Design the driven gear that turns the middle one of three nested wrist shafts. All positions count from the gear's rear face.

- Motor pinion: 30 teeth, module 2, 20°, spur, from -1 to 17 mm, 84 mm off axis. The gear reduces 1.8 to 1.
- Shaft: 30.01 mm across, starting at 13 mm. Its 5 mm key lies from 15 to 37 mm, with its top 17 mm from the axis.
- A ball bearing for the inner shaft, 35 mm outside and 11 wide, sits in the gear, flush with the rear face.
- At 38 mm the gear bears on the inner ring of a 30 x 55 x 13 bearing, and may touch nothing else of it.

Torque is 21 N m rated and 52 peak, at up to 2,000 rpm in grease. The shop cannot harden or grind teeth. 1,000 a year.

Ratio and centre distance give 54 teeth: 2 × (30 + 54) / 2 = 84 mm. With no heat treatment after cutting, the blank is 42CrMo4 already tempered to 300 HB, and the hob leaves the final flank. A 16 mm face sees about 600 MPa of contact stress at peak torque, which that hardness should bear.

One hub does three jobs. Its rear end holds the inner shaft's bearing in a seat 11 mm deep, bored to 34.985 mm for a light press. From there a 29.99 mm bore grips the shaft with 0.02 mm, and a keyway carries the torque. Bore and seat are ground in one chucking, so the two shafts run true to each other.

The hub is 46 mm across, which leaves 5.7 mm over the keyway. Its last millimetre steps down to 37.5 mm, so only the next bearing's inner ring is touched.

The model, in CadQuery:

```python
"""B wheel."""

import math
import cadquery as cq


def polar(radius, angle):
    return (radius * math.cos(math.radians(angle)), radius * math.sin(math.radians(angle)))


LEAD_IN = 0.5
KEY_W = 5
KEY_ROOM = 0.3
BEARINGS = {"6202": (15, 35, 11), "6006": (30, 55, 13)}
BACKLASH = 0.04
WRIST_MODULE = 2
WRIST_WHEEL = 54
FACE_W = 16
TEETH_X = {"T": 166, "B": 189, "R": 225}
SHOULDERS = {"B": 240, "T": 200}
SEAT_UNDER = 0.015  # the bearing's seat is N6, for a bearing with C3 play
WHEEL_BORES = {"R": 49.98, "B": 29.99, "T": 15}  # keyed and 0.01 to 0.03 tight; warmed to 150 C they slide on


def gear_sketch(module, teeth):
    """The section of involute teeth of 20 degrees, one of them on the u axis."""
    pitch = module * teeth / 2
    base, root, tip = pitch * math.cos(math.radians(20)), pitch - 1.25 * module, pitch + module
    middle = (root + tip) / 2

    def roll(r):
        return math.tan(math.acos(base / r)) - math.acos(base / r)

    def half(r):
        return math.degrees((math.pi / 2 - BACKLASH) / teeth + roll(pitch) - roll(r))

    sketch = cq.Workplane("XY").moveTo(*polar(root, -half(root)))
    for k in range(teeth):
        a, b = 360 * k / teeth, 360 * (k + 1) / teeth
        sketch = (
            sketch
            .threePointArc(polar(middle, a - half(middle)), polar(tip, a - half(tip)))
            .threePointArc(polar(tip, a), polar(tip, a + half(tip)))
            .threePointArc(polar(middle, a + half(middle)), polar(root, a + half(root)))
            .threePointArc(polar(root, (a + b) / 2), polar(root, b - half(root)))
        )
    return sketch.close()


def key_top(d, width):
    """How far a DIN 6885 key stands from the axis of its shaft."""
    return d / 2 + {5: 2, 6: 2.5, 10: 3}[width]


x, bore, seat_d = TEETH_X["B"], WHEEL_BORES["B"], BEARINGS["6202"][1] - SEAT_UNDER
floor, end = SHOULDERS["T"] - x, SHOULDERS["B"] - BEARINGS["6006"][2] - x

teeth = (
    gear_sketch(WRIST_MODULE, WRIST_WHEEL)
    .moveTo(0, 0)
    .circle((bore + 8) / 2)
    .extrude(FACE_W)
)

hub = (
    cq.Workplane("XZ")
    .polyline([
        (seat_d / 2 + LEAD_IN, 0),
        (46 / 2, 0),
        (46 / 2, end - 1),
        (37.5 / 2, end - 1),
        (37.5 / 2, end),
        (bore / 2 + LEAD_IN, end),
        (bore / 2, end - LEAD_IN),
        (bore / 2, floor),
        (seat_d / 2, floor),
        (seat_d / 2, LEAD_IN),
    ])
    .close()
    .revolve(360, (0, 0), (0, 1))
)

keyway = (
    cq.Workplane("XY", origin=(0, 0, floor))
    .box(key_top(bore, KEY_W) + KEY_ROOM, KEY_W, end - floor, centered=(False, True, False))
)

result = teeth.union(hub).cut(keyway)
```
